This piece hangs a toy quadcopter's battery under its circuit board and lets a child take it off without tools, 100,000 a year. In mm from the floor under the craft's middle (x, y aft, z), it sits on the frame at (±13.8, -7.5 and 10, 18.6) with 1.4 screws leaning 22° to the nose, and ahead of about y = -16 its front end lies between the frame's side walls, 1.5 thick at x = ±12, which rise past it there; the battery's top is at z = 18.4, its front at y = -13 and its back at y = 22, and its four hooks, 2.6 wide with stems at (±8, -3.2) and (±6.7, 14.4), reach 3.4 forward at z = 19.8 and come free when it slides 4 aft. The board's underside is at z = 22.4, with screws at (10.4, -11) and (-10.4, 6) and 1.5 holes at (-10.4, -11) and (10.4, 6); two live springs 3.8 wide pass down at x = ±2.6, y = -0.5 to 8, and an 8.5 x 3.7 switch at (0, -16.3). The battery may be pulled down, or pushed to either end of its slide, with 30 N.

A plate that also has to latch calls for a springy plastic, so it is moulded in ABS, parted at the plate's underside.

The plate is 1.2 mm thick and fills the height between the frame's seats and the hooks. Its slots, 3 mm wide, let the hooks rise and then slide forward over solid plate. Ribs from ear to ear carry the 30 N to the frame's seats under the four ears; the pull presses the plate onto them, so the screws are left with the 30 N push along the slide. The screws lean but the mould opens upright, so their holes are slots.

A tongue 17 mm long, 6 mm wide and 1.2 mm thick carries a square catch that drops 0.8 mm behind the battery. Lifting it takes about 2 N at the tab and bends the root to some 22 MPa, which ABS stands. The tab hangs down to where a finger reaches it and stays 0.4 mm clear of the battery at the end of its slide.

A 1 mm bar between the two windows keeps the live springs apart. Two pegs place the board and two posts take its screws.

The part in CadQuery (millimetres):

```python
"""Battery holder."""

import math
import cadquery as cq

LEAN = 22
LEFT = 1
RIGHT = -1
WALL = 1.2
DRAFT = 0.8
ROUND_DRAFT = 1.5
PLAY = 0.1
LEAD_IN = 0.3
ROOT_R = 0.4
PILOT_D = 1.1
CLEAR_D = 1.7
RELIEF_D = 1.3
SIDE_X, SIDE_T, SIDE_TOP = 12, 1.5, 18.6
PACK_L = 35
PACK_FRONT = -13
PACK_TOP = 18.4
PACK_TRAVEL = 4
HOOK_PAIRS = [(8, -3.2), (6.7, 14.4)]  # x, y; the pairs differ in width, so that a pack turned end for end can't enter
HOOK_W = 2.6
HOOK_STEM = 1.6
BOARD_T = 0.8
PEG_D = 1.3
WINDOW_YS = (-1.2, 9)
WINDOW_BAR = 1
HOLDER_W, HOLDER_YS, HOLDER_TAPER, HOLDER_RIB_H = 24.8, (-19.8, 23), 4, 2
STRINGERS = [(5.6, 1.4, 17.5), (10.4, 1.8, 24)]  # x, height, length: beside the windows and outside the hooks' slots
HOLDER_SCREW_X, HOLDER_SCREW_YS, EAR_W, EAR_T, POST_D = 13.8, (-7.5, 10), 4.6, 1.6, 3.6
STOP_W, STOP_H, TONGUE_W, TONGUE_T, TONGUE_GAP, TONGUE_ROOT = 14, 3, 6, 1.2, 1, 10.8
CATCH_L = 2
CATCH_H = 0.8
CATCH_FLAT = 0.8
RELEASE_T, RELEASE_END = 1.4, 3.6  # the tab that lifts it hangs down to the belly
BOARD_Z = 22.4
BOARD_SCREWS, BOARD_PEGS = [(10.4, -11), (-10.4, 6)], [(-10.4, -11), (10.4, 6)]
SWITCH_AT = (0, -16.3)
SWITCH_L = 8.5
SWITCH_W = 3.7
CONTACT_X = 2.6
CONTACT_W = 3.8
SIN, COS = math.sin(math.radians(LEAN)), math.cos(math.radians(LEAN))
AXIS = cq.Vector(0, -SIN, COS)
HOLDER_TOP = SIDE_TOP + WALL
PACK_BACK = PACK_FRONT + PACK_L
BOARD_TOP = BOARD_Z + BOARD_T
WINDOW_W = 2 * CONTACT_X + CONTACT_W + 6 * PLAY
RELEASE_Y = PACK_BACK + PACK_TRAVEL + 4 * PLAY


def slope(degrees):
    return math.tan(math.radians(degrees))


def rib(x0, x1, y0, y1, root, tip, draft=DRAFT):
    """A block that narrows by the draft from its root to its tip."""
    lean = abs(tip - root) * slope(draft)
    return (
        cq.Workplane("XY", origin=((x0 + x1) / 2, (y0 + y1) / 2, root))
        .rect(x1 - x0, y1 - y0)
        .workplane(offset=tip - root)
        .rect(x1 - x0 - 2 * lean, y1 - y0 - 2 * lean)
        .loft(ruled=True)
    )


def post(d, root, tip, at=(0, 0), draft=ROUND_DRAFT):
    """A round boss or core pin, d across at its tip."""
    height = tip - root
    return cq.Workplane(obj=cq.Solid.makeCone(d / 2 + height * slope(draft), d / 2, height, cq.Vector(*at, root)))


def pilot(top, depth, at=(0, 0), d=PILOT_D, draft=ROUND_DRAFT):
    """A cored hole with its lead-in, d across at half its depth."""
    lean = depth / 2 * slope(draft)
    return (
        cq.Workplane("XZ")
        .polyline([(0, top), (0, top - depth), (d / 2 - lean, top - depth), (d / 2 + lean, top - LEAD_IN), (d / 2 + lean + LEAD_IN / 2, top)])
        .close()
        .revolve(360, (0, 0, 0), (0, 1, 0))
        .translate((*at, 0))
    )


HOLDER_SEATS = [(x, y) for y in HOLDER_SCREW_YS for x in (HOLDER_SCREW_X, -HOLDER_SCREW_X)]
HOOKS = [(side * x, y) for x, y in HOOK_PAIRS for side in (LEFT, RIGHT)]


def holder_seat(x, y):
    """Where a holder screw bears; it leans 22 degrees to the nose, as the frame's bosses do."""
    return cq.Plane(cq.Vector(x, y, SIDE_TOP) + AXIS * EAR_T, (1, 0, 0), AXIS)


def plan(x=0, y=0):
    """A level workplane at the holder's underside."""
    return cq.Workplane("XY", origin=(x, y, SIDE_TOP))


half, narrow = HOLDER_W / 2, SIDE_X - SIDE_T / 2 - 3 * PLAY
front, back = HOLDER_YS
side = [(narrow, front), (narrow, -16), (half, -15), (half, back - HOLDER_TAPER), (half - HOLDER_TAPER, back)]
tip, heel, crest = RELEASE_Y + RELEASE_T, PACK_BACK + PLAY, PACK_TOP - CATCH_H
slot_w, slot_l = HOOK_W + 4 * PLAY, HOOK_STEM + PACK_TRAVEL + PLAY

holder = plan().polyline(side + [(-x, y) for x, y in side[::-1]]).close().extrude(WALL)
holder = holder.cut(
    plan(0, TONGUE_ROOT + tip / 2).rect(TONGUE_W + 2 * TONGUE_GAP, tip).extrude(WALL).edges("|Z").fillet(ROOT_R)
)
holder = holder.cut(plan().pushPoints([(x, y - PLAY + slot_l / 2) for x, y in HOOKS]).rect(slot_w, slot_l).extrude(WALL))
holder = holder.cut(  # the bar between the windows keeps plus from minus
    plan(0, sum(WINDOW_YS) / 2)
    .rarray((WINDOW_W + WINDOW_BAR) / 2, 1, 2, 1)
    .rect((WINDOW_W - WINDOW_BAR) / 2, WINDOW_YS[1] - WINDOW_YS[0])
    .extrude(WALL)
    .edges("|Z")
    .fillet(ROOT_R)
)
holder = holder.cut(plan(*SWITCH_AT).rect(SWITCH_L + 4 * PLAY, SWITCH_W + 4 * PLAY).extrude(WALL))

for x, y in HOOKS:  # the edge that each toe climbs
    holder = holder.cut(
        cq.Workplane("YZ", origin=(x, y - PLAY, HOLDER_TOP))
        .polyline([(0, 0), (-2 * LEAD_IN, 0), (0, -LEAD_IN)])
        .close()
        .extrude(slot_w / 2, both=True)
    )

# the tongue with its catch and the release tab
top = SIDE_TOP + TONGUE_T
holder = holder.union(
    cq.Workplane("YZ")
    .polyline([
        (TONGUE_ROOT, top), (TONGUE_ROOT, SIDE_TOP), (heel, SIDE_TOP), (heel, crest),
        (heel + CATCH_FLAT, crest), (heel + CATCH_L, SIDE_TOP), (tip, SIDE_TOP), (tip, top),
    ])
    .close()
    .extrude(TONGUE_W / 2, both=True)
)
holder = holder.union(rib(-TONGUE_W / 2, TONGUE_W / 2, RELEASE_Y, tip, SIDE_TOP, RELEASE_END))
holder = holder.union(rib(-STOP_W / 2, STOP_W / 2, PACK_FRONT - WALL - PLAY, PACK_FRONT, SIDE_TOP, SIDE_TOP - STOP_H))

for x, height, length in STRINGERS:
    for sign in (LEFT, RIGHT):
        holder = holder.union(
            rib(sign * x - WALL / 2, sign * x + WALL / 2, HOLDER_SCREW_YS[0], HOLDER_SCREW_YS[0] + length, HOLDER_TOP, HOLDER_TOP + height)
        )
for x, y in HOLDER_SEATS:
    above = cq.Workplane(holder_seat(x, y)).rect(3 * EAR_W, 3 * EAR_W).extrude(EAR_W)
    holder = holder.union(post(EAR_W, SIDE_TOP, SIDE_TOP + 3, (x, y - EAR_T * SIN / 2)).cut(above))
for y in HOLDER_SCREW_YS:  # ribs from ear to ear carry the hooks' pull
    holder = holder.union(rib(PLAY - SIDE_X, SIDE_X - PLAY, y - WALL / 2, y + WALL / 2, HOLDER_TOP, HOLDER_TOP + HOLDER_RIB_H))

for at in BOARD_SCREWS + BOARD_PEGS:
    holder = holder.union(post(POST_D, HOLDER_TOP, BOARD_Z, at))
for at in BOARD_PEGS:
    holder = holder.union(post(PEG_D, BOARD_Z, BOARD_TOP + 0.4, at))
for at in BOARD_PEGS:
    holder = holder.cut(post(RELIEF_D, SIDE_TOP, BOARD_Z - WALL, at))
for at in BOARD_SCREWS:
    holder = holder.cut(pilot(BOARD_Z, BOARD_Z - SIDE_TOP, at))
holder = holder.cut(
    plan()
    .pushPoints([(x, y - EAR_T * SIN / 2) for x, y in HOLDER_SEATS])
    .slot2D(CLEAR_D + 0.4, CLEAR_D - 0.1, 90)
    .extrude(3)
)

result = holder
```
